Plug contact between a motor lead and a circuit board, pushed in by hand and by sight.

- Socket, standing on the board: 3 mm bore with a spring contact, 7.2 mm deep, 4.6 mm outside. Datum: its top face.
- Lead: 14 AWG stranded copper, arriving square to the socket's axis, 3 mm above the datum.
- A housing wall lies 5.6 mm above the datum. A thin rubber cap must fit between it and the contact.
- Neighbouring sockets stand 12.5 mm apart.
- Current: 18 A rms continuous, 40 A rms for seconds.
- Inside a sealed room, with vibration.
- Needed each year: 90,000.

There is no height for a straight lead above the socket, so this is an angled plug: a 5 mm head with a 2.1 mm cross hole, 3 mm above the socket's top, in which the lead is soldered. The head is 4.8 mm high and leaves 0.8 mm for the cap under the wall.

Brass C360 turns quickly and solders well, and gold plating keeps the contact clean. The 3 mm shank carries 40 A / 7.1 mm² = 5.7 A/mm² at the peak.

The shank is 6.2 mm long in a 7.2 mm bore. The head therefore stops on the socket's top face, and the tip never touches bottom. The first 1.2 mm tapers down to 1.6 mm, so that the pin finds the bore when it is held on a stiff lead. The cross hole leaves 1.45 mm of brass on each side.

The model, in FreeCAD:

```python
"""Phase pin. An angled bullet plug: its lead is soldered in the cross hole.

The pin stands on its tip at z = 0, so the socket's top face is at z = 6.2.
The constants that end in _Z are heights in the whole unit, where that face is at 18.4.
"""

import FreeCAD as App
import Part
from FreeCAD import Vector

PHASE_LEAD_Z = 21.4
PHASE_PIN_D = 3
PHASE_HEAD_D = 5
PHASE_TIP_Z = 12.2
PHASE_TOP_Z = 23.2
PHASE_CUP_D = 2.1
PHASE_SOCKET_H = 8
BOARD_T = 1.6
POWER_Z = 8.8
POWER_TOP = POWER_Z + BOARD_T


def turned(profile):
    """The solid of revolution of an (r, z) outline."""
    points = [Vector(r, 0, z) for r, z in profile]
    face = Part.Face(Part.makePolygon(points + points[:1]))
    return face.revolve(Vector(0, 0, 0), Vector(0, 0, 1), 360)


def phase_pin_profile():
    """(r, z) from the tip: a nose that finds the socket, the shank, and the head that stops on the socket."""
    r, head = PHASE_PIN_D / 2, PHASE_HEAD_D / 2
    neck = POWER_TOP + PHASE_SOCKET_H - PHASE_TIP_Z
    return [(r - 0.7, 0), (r, 1.2), (r, neck), (head, neck), (head, PHASE_TOP_Z - PHASE_TIP_Z)]


profile = phase_pin_profile()
pin = turned([(0, 0), *profile, (0, profile[-1][1])])
cross_hole = Part.makeCylinder(
    PHASE_CUP_D / 2,
    2 * PHASE_HEAD_D,
    Vector(-PHASE_HEAD_D, 0, PHASE_LEAD_Z - PHASE_TIP_Z),
    Vector(1, 0, 0),
)

result = pin.cut(cross_hole)
Part.show(result)
```
